On each side of a robot's 2 mm aluminium hood, a removable panel lies 12 to 14 mm deeper, measured level, than the fixed sides ahead and astern of it. Each end of the panel leaves an open step, which needs closing.

- The hood's outer side runs straight from 237 mm off the centreline at 422 mm height to 300 mm at 310 mm. The closing piece continues that line at the fixed side's cut edge.
- It joins the hood's top from below, at 420 mm, and ends at the hood's foot, at 310 mm.
- The panel, 2 mm thick and parallel to the fixed side, stops 4 mm short of its cut edge. Its top turns in under the hood as a lip, at 416 to 418 mm height, and it comes off level, to the side. No one should see past the panel's end into the electrics.
- It stays on the hood and gets the same white coat.
- 200 a year, for left and right, front and rear.

A flat parallelogram of 2 mm 5052 closes the step, the same sheet as the hood, so the two weld and coat alike. It is laser-cut and has no bend or hole.

The slanting outer edge follows the hood's side from 238.1 mm at the top to 300 mm at the foot, and so lies flush with it. The piece is 110 mm high.

It is 32 mm wide, measured level. The set-in panel uses up as much as 14 mm of that as the visible step, and the other 18 mm or more reach in behind the panel's face. A look that slants toward the piece through the 2 mm gap at the panel's end therefore meets white sheet. A look square to the panel runs along the piece, and bare sheet would let it past the inner edge and into the robot, through a slit 2 mm wide. So the piece gets a strip of soft black foam, 10 mm wide and 5 mm thick. It is stuck on after coating, along the inner edge of the face toward the panel, from the foot up to 414 mm height, and reaches 3 mm behind the panel's end. Higher up it would stand in the way of the panel's lip. The last 6 mm up to the hood therefore get soft black foam only 2 mm thick, which fills the gap and lets the lip slide by. Together they shut the slit.

Since it is flat and has no marked face, one blank turned over serves left and right, and all four places use the same piece.

The model, in build123d:

```python
"""Hood rib."""

from functools import cache
from build123d import *

HALF_W = 325
DECK_Z = 424
BEVEL_IN = 25
SKIN = 2
HOOD_X = 237
HOOD_FOOT = 310
HOOD_Z = DECK_Z - SKIN
RIB_W = 32


def outline(corners, radius=0):
    """A face through corners, which are rounded if a radius is given."""
    turn = sum(a[0] * b[1] - b[0] * a[1] for a, b in zip(corners, [*corners[1:], corners[0]]))
    with BuildSketch() as face:
        Polygon(*(corners if turn > 0 else corners[::-1]), align=None)
        if radius:
            fillet(face.vertices(), radius)
    return face.sketch


TOP_W = HALF_W - BEVEL_IN
HOOD_LEAN = (TOP_W - HOOD_X) / (HOOD_Z - HOOD_FOOT)


@cache
def make_hood_rib():
    """Closes the step at each end of a set-in flank. Drawn as (x, z) of the left side.
    The foam along its inner edge is stuck on after coating, and isn't drawn."""
    top, foot = HOOD_Z - SKIN, HOOD_FOOT
    edge = HOOD_X + SKIN * HOOD_LEAN
    with BuildPart() as rib:
        extrude(outline([(edge, top), (edge - RIB_W, top), (TOP_W - RIB_W, foot), (TOP_W, foot)]), SKIN)
    return rib.part


result = make_hood_rib()
```
